A robotic mower's battery bay opens downward through a hole of 114.5 × 76.5 mm, and this seal keeps hose water and wet grass out of it. It lies between two flat plastic faces that spacers hold 1.35 mm apart. Measured from the hole's centre, a steel strap of 144 × 18 mm runs lengthwise across the middle and must stay inside the seal, while six round spacers of 8.4 mm stand outside it at (±85, ±37) and (0, ±51). The joint is opened now and then for service; 20,000 seals are needed a year.

The gap is fixed, so thickness sets the squeeze. Closed-cell sponge of 2 mm goes down to 1.35, which is 33%: enough to follow a moulded face without bowing the cover between its screws. Closed cells don't soak up water.

The ring is 5 mm wide, 158 × 90 mm outside and 148 × 80 inside. That uses the strip the neighbours leave: 2 mm to the ends of the strap, 1.75 to the long edges of the hole, and 1.8 to the spacers. The corners are rounded, 8 mm outside and 3 inside, so the width stays constant round the bend.

I cut it from sheet in one piece on a steel-rule die. A ring glued from strip would have a joint that could leak.

The part in CadQuery (millimetres):

```python
"""Hatch gasket."""

import cadquery as cq

GASKET_T = 2
HATCH_SEAL = (158, 90, 5)

width, length, inset = HATCH_SEAL

opening = (
    cq.Workplane("XY")
    .rect(width - 2 * inset, length - 2 * inset)
    .extrude(GASKET_T)
    .edges("|Z")
    .fillet(8 - inset)
)

ring = (
    cq.Workplane("XY")
    .rect(width, length)
    .extrude(GASKET_T)
    .edges("|Z")
    .fillet(8)
    .cut(opening)
)

result = ring
```
